When a robot's first joint runs past its range, a rib on the turning side hits a fixed pin. That pin is yours.

It stands on a flat seat, 40 mm across, on an iron boss that is 32 mm thick and may be bored or tapped. Heights count from the seat. At the pin's centre the rib's lower edge is at 39 mm, and the rib reaches well above the pin. The turning side also has a round cast rim, painted, which runs 19 mm from the pin's axis, from 12 to 36 mm above the seat. A flexible conduit can sag to 54 mm. A bought polyurethane sleeve, 32 mm outside, goes over the struck part; its bore will be ordered to suit you.

The drive can push with 7.1 kN from either side, and the pin must not yield. A full-speed overrun brings 180 J. Then it may bend, but must not snap or harm the casting, and a fitter must be able to replace it. Paint mist. 300 a year.

This pin is a fuse as well as a stop, so it wants a ductile steel with a known yield: S355 bar, turned and left soft.

The shaft is 22 mm thick and 52 mm high, under the conduit and 13 mm past the rib's edge. If the whole 7.1 kN acts at the tip, 47 mm above the root, stress is 334 N m / 1,045 mm³ = 320 MPa, just below yield. In an overrun the root becomes a hinge at about 345 MPa × 22³ / 6 = 612 N m. Then 180 J turn it by some 17°.

A 3 mm fillet at the root avoids a sharp notch there. Below it a collar, 34 mm wide and 5 mm thick, bears on the seat and takes the bending off the M24 thread. A relief under the collar lets it seat fully. An 8 mm cross hole near the top takes a bar for screwing the pin in and out while the sleeve is off. Zinc plating protects it.

The rim sets the collar's width, since screwing the pin out lifts the collar past it. A collar of 38 mm, with its radius of 19 mm, would leave no gap there, and a fitter couldn't count on getting the pin out. At 34 mm it leaves 2 mm to the rim, and inside its 0.5 mm chamfer it still bears on 4.5 mm of the seat all round the thread.

A straight pin then screws out freely, but one bent by 17° does not. At the rim's top, 36 mm up, its flank reaches 31 × tan 17° + 11 / cos 17° = 21 mm from the thread's axis, and strikes the rim as it turns. So the fitter takes the sleeve off, slips a tube over the pin and first bends it back to within 10° of upright, where it reaches 17 mm. With a tube 1 m long that takes a pull of about 610 N.

The part in build123d (millimetres):

```python
"""Stop pin."""

import math
from collections import namedtuple
from build123d import *

LEAD = 0.5  # lead-in chamfer
PITCH = {3: 0.5, 4: 0.7, 5: 0.8, 6: 1, 8: 1.25, 10: 1.5, 12: 1.75, 16: 2, 24: 3, 36: 1.5}
TAP_DRILL = {3: 2.5, 4: 3.3, 5: 4.2, 6: 5, 8: 6.8, 10: 8.5, 12: 10.2, 16: 14, 24: 21, 36: 34.5}
DRILL_POINT = 140
STOP_PIN_D = 22
STOP_PIN_HIGH = 52
STOP_PIN_ROOT = 3
STOP_PIN_COLLAR = (34, 5)  # passes the turning rim with 2 to spare as the pin is screwed out
STOP_PIN_THREAD = 24
STOP_PIN_STUD = 30
MIDDLE = (0, 0)


def spot(way, u, v, h):
    return Vector({"x": (h, u, v), "y": (u, h, v), "z": (u, v, h)}[way[-1]])


def sense(way):
    return -1 if way[0] == "-" else 1


def stand(way, at, h):
    """The place at (u, v, h) whose z points that way."""
    return Plane(spot(way, *at, h), spot(way, 1, 0, 0), spot(way, 0, 0, sense(way))).location


def normals(circles):
    """The outward angle of the tangent that leaves each circle for the next."""
    return [math.atan2(b[1] - a[1], b[0] - a[0]) - math.acos(max(-1, min(1, (a[2] - b[2]) / math.dist(a[:2], b[:2]))))
            for a, b in zip(circles, circles[1:] + circles[:1])]


def inset(circles, by, least=3):
    """The outline moved inward; corners keep a radius."""
    if len(circles) == 1:
        return [(*circles[0][:2], circles[0][2] - by)]
    out, angles = [], normals(circles)
    for (u, v, r), a, b in zip(circles, angles[-1:] + angles, angles):
        short = max(min(least, r) - (r - by), 0) if r > 0 else 0
        slide = short / (1 + math.cos(a - b)) if short else 0
        out.append((u - slide * (math.cos(a) + math.cos(b)), v - slide * (math.sin(a) + math.sin(b)), r - by + short))
    return out


def arcs(circles):
    """Start, middle and end of the arc on each circle."""
    angles = normals(circles)
    for (u, v, r), a, b in zip(circles, angles[-1:] + angles, angles):
        sweep = (b - a) % math.tau if r > 0 else -((a - b) % math.tau)
        yield [(u + r * math.cos(t), v + r * math.sin(t)) for t in (a, a + sweep / 2, a + sweep)]


def band(way, circles, h):
    if len(circles) == 1:
        return Wire([Edge.make_circle(circles[0][2], Plane(stand(way, circles[0][:2], h)))])
    bends, edges = [[spot(way, *p, h) for p in arc] for arc in arcs(circles)], []
    for bend, following in zip(bends, bends[1:] + bends[:1]):
        straight = (following[0] - bend[2]).length > 0.01
        edges.append(Edge.make_three_point_arc(*bend[:2], bend[2] if straight else following[0]))
        if straight:
            edges.append(Edge.make_line(bend[2], following[0]))
    return Wire(edges)


def prism(way, circles, start, end):
    return Solid.extrude(Face(band(way, circles, start)), spot(way, 0, 0, end - start))


def turned(way, at, profile):
    """A revolve of (radius, height) points; a third number rounds that corner."""
    points = [spot(way, at[0] + p[0], at[1], p[1]) for p in profile]
    face = Face(Wire.make_polygon(points))
    for point, p in zip(points, profile):
        if len(p) > 2:
            face = face.fillet_2d(p[2], [min(face.vertices(), key=lambda v: (Vector(v) - point).length)])
    return Solid.revolve(face, 360, Axis(spot(way, *at, 0), spot(way, 0, 0, 1)))


def remove(*solids):
    add(list(solids), mode=Mode.SUBTRACT)


Round = namedtuple("Round", "way at outside inside")


def contour(steps, outward, chamfer=LEAD):
    """The (radius, height) points of stepped diameters, with a chamfer on every edge that stands out. A fourth and fifth number give a step's own chamfers."""
    points = []
    for k, (d, start, end, *own) in enumerate(steps):
        for h, other, along, size in ((start, k - 1, 1, own[0] if own else chamfer), (end, k + 1, -1, own[1] if own else chamfer)):
            rise = outward * (d - steps[other][0]) / 2 if 0 <= other < len(steps) else 99
            size = min(size, rise / 2) if d else 0
            points += [(d / 2 - outward * size, h), (d / 2, h + along * size)][::along] if size > 0 else [(d / 2, h)]
    return points


def lathe(shape):
    inside = shape.inside or [(0, shape.outside[0][1], shape.outside[-1][2])]
    points = contour(shape.outside, 1) + contour(inside, -1)[::-1]
    keep = [p for p, a, b in zip(points, points[-1:] + points, points[1:] + points[:1]) if not (p[0] == a[0] == b[0] == 0)]
    return turned(shape.way, shape.at, keep)


Seat = namedtuple("Seat", "name way outline top bottom")
Groove = namedtuple("Groove", "name way outline wide top bottom")
Bore = namedtuple("Bore", "name way at d top bottom fit", defaults=[False])
Spigot = namedtuple("Spigot", "name way at d top bottom rough")
Holes = namedtuple("Holes", "name way at d top bottom kind", defaults=["through"])  # through, blind, flat, ream, tap, tap through


def drilled_depth(holes):
    """How far the full diameter of the drill goes."""
    return abs(holes.top - holes.bottom) + {"tap": 3 * PITCH.get(holes.d, 0), "ream": 2}.get(holes.kind, 0)


def machine(cuts):
    """Cuts seats, bores and holes into the piece that is being built."""
    for cut in cuts:
        deep = abs(cut.top - cut.bottom)
        if isinstance(cut, Seat):
            remove(prism(cut.way, cut.outline, cut.bottom, cut.top))
            continue
        if isinstance(cut, Groove):
            remove(prism(cut.way, cut.outline, cut.bottom, cut.top) - prism(cut.way, inset(cut.outline, cut.wide), cut.bottom, cut.top))
            continue
        if isinstance(cut, Spigot):
            edge = cut.top - sense(cut.way) * LEAD
            remove(turned(cut.way, cut.at, [(cut.d / 2 - LEAD, cut.top), (cut.rough / 2, cut.top), (cut.rough / 2, cut.bottom), (cut.d / 2, cut.bottom), (cut.d / 2, edge)]))
            continue
        r, cone = cut.d / 2, 1 / math.tan(math.radians(DRILL_POINT / 2))
        if isinstance(cut, Bore):
            mouth = [(r + LEAD, 0), (r, -LEAD)] if cut.fit else [(r, 0)]
            profile = [(0, 0), *mouth, (r, -deep), (0, -deep)]
        elif cut.kind in ("tap", "ream"):
            pilot, full = (TAP_DRILL[cut.d] if cut.kind == "tap" else cut.d - 0.2) / 2, drilled_depth(cut)
            profile = [(0, 0), (r, 0), (r, -deep), (pilot, -deep), (pilot, -full), (0, -full - pilot * cone)]
        else:
            profile = [(0, 0), (r, 0), (r, -deep), (0, -deep - r * cone * (cut.kind == "blind"))]
        tool = turned("z", MIDDLE, profile)
        remove(*[tool.moved(stand(cut.way, at, cut.top)) for at in ([cut.at] if isinstance(cut, Bore) else cut.at)])


STOP_PIN = Round("z", MIDDLE, [(STOP_PIN_THREAD, -STOP_PIN_STUD, -5, 2, LEAD), (19.6, -5, 0), (STOP_PIN_COLLAR[0], 0, STOP_PIN_COLLAR[1]), (STOP_PIN_D, STOP_PIN_COLLAR[1], STOP_PIN_HIGH, LEAD, 1.5)], None)
STOP_PIN_CUTS = [Holes("tommy hole", "+x", [(0, STOP_PIN_HIGH - 9)], 8, STOP_PIN_D / 2, -STOP_PIN_D / 2)]

with BuildPart() as pin:
    add(lathe(STOP_PIN))
    fillet(pin.edges().filter_by(GeomType.CIRCLE).filter_by_position(Axis.Z, STOP_PIN_COLLAR[1] - 0.1, STOP_PIN_COLLAR[1] + 0.1).sort_by(SortBy.RADIUS)[0], STOP_PIN_ROOT)
    machine(STOP_PIN_CUTS)

result = pin.part
```
